- Job: joins the magnet ring of a small outrunner motor to its shaft and propeller, and lets cooling air reach the windings.
- Datum: the motor's foot plane, z = 0, on the axis.
- Shaft: 5.03 mm, with a 7 mm collar whose top is at z = 15.2.
- Propeller: a 13.5 mm hub that seats at z = 18.
- Steel ring: 25.4 mm bore, 28 mm outside, upper face at z = 14.
- Magnets: 14, each a 21 degree arc from 11.2 to 12.7 mm radius, upper ends at z = 12.5. They must be evenly spaced.
- Windings rise to z = 13.5, out to about 10 mm radius.
- Motion and loads: 30,000 rpm, 0.2 N m, 15 N upward.
- 1,200 a year.

The cap sets how true the ring runs, so bore and ring seat are turned on one axis, from aluminium 7075. The windows and magnet pockets are then milled.

A spigot of 25.43 mm presses 0.03 mm into the ring. It is 3.5 mm long with a 0.8 mm wall. Its lower 2 mm are cut into 14 fingers, 0.9 mm wide. They stand between the magnets and space them, and the pocket ends set the magnets' height. This saves a separate spacing jig.

The top is a dome with twelve windows for air. The spokes between them are 1.2 mm wide and at least 2 mm deep. Peak torque puts 0.2 N m / (12 × 7 mm) = 2.4 N on each. Over 4.8 mm that bends it to about 24 MPa, far below the alloy's strength. The ceiling at z = 15.2 meets the shaft's collar and clears the windings by about 1.5 mm.

The part in CadQuery (millimetres):

```python
"""Bell cap."""

import math
import cadquery as cq

STATOR_H = 7
STATOR_Z = 5.5
BELL_D, RING_BORE, RING_Z, RING_H = 28, 25.4, 5.4, 8.6
MAGNETS, MAGNET_ARC = 14, 21
FINGER_W, FINGER_L = 0.9, 2  # the cap's comb spaces the magnets, keys the ring and lengthens its seat
CAP_Z = STATOR_Z + STATOR_H
RING_TOP, COMB_Z = RING_Z + RING_H, CAP_Z - FINGER_L
FINGER_TURN = (MAGNET_ARC + 360 / MAGNETS) / 2
CAP_TOP, CAP_CEILING, CAP_RIM_TOP = 18, 15.2, 14.6
CAP_SHOULDER, CAP_RECESS_D, CAP_CEILING_D = (12.8, 15.8), 23.8, 19
SPOKES, SPOKE_W, WINDOW_R, WINDOW_CORNER = 12, 1.2, (7, 11.8), 1.1
SHAFT_D = 5
PRESS = 0.03
SPIGOT_D = RING_BORE + PRESS
HUB_D = 13.5


def window_outline():
    """One window between two spokes, about +x."""
    half = math.radians(180 / SPOKES)
    flank = lambda x: x * math.tan(half) - SPOKE_W / 2 / math.cos(half)
    inner, outer = WINDOW_R
    corners = [(inner, -flank(inner)), (outer, -flank(outer)), (outer, flank(outer)), (inner, flank(inner))]
    return cq.Sketch().polygon([*corners, corners[0]]).vertices().fillet(WINDOW_CORNER)


CAP_DOME = [(HUB_D / 2, CAP_TOP), (10.5, CAP_TOP - 1), CAP_SHOULDER, (BELL_D / 2, CAP_RIM_TOP)]
CAP_RECESS = [(CAP_RECESS_D / 2, COMB_Z), (CAP_RECESS_D / 2, RING_TOP), (CAP_CEILING_D / 2, CAP_CEILING)]

bore, spigot = SHAFT_D / 2, SPIGOT_D / 2
profile = [(bore, CAP_TOP), *CAP_DOME, (BELL_D / 2, RING_TOP), (spigot, RING_TOP), (spigot, COMB_Z), *CAP_RECESS, (bore + 0.3, CAP_CEILING), (bore, CAP_CEILING + 0.3)]
window = (
    cq.Workplane("XY", origin=(0, 0, CAP_Z))
    .placeSketch(window_outline())
    .extrude(CAP_TOP - CAP_Z)
    .val()
)

# the magnets' pockets, between the fingers
fingers = (
    cq.Workplane("XY", origin=(0, 0, COMB_Z))
    .polarArray(spigot, FINGER_TURN, 360, MAGNETS)
    .rect(4, FINGER_W)
    .extrude(FINGER_L)
)
pockets = cq.Workplane("XY", origin=(0, 0, COMB_Z)).circle(BELL_D / 2).extrude(FINGER_L).cut(fingers)

cap = cq.Workplane("XZ").polyline(profile).close().revolve(360, (0, 0, 0), (0, 1, 0))
for k in range(SPOKES):
    cap = cap.cut(cq.Workplane(obj=window.rotate((0, 0, 0), (0, 0, 1), k * 360 / SPOKES)))

result = cap.cut(pockets)
```
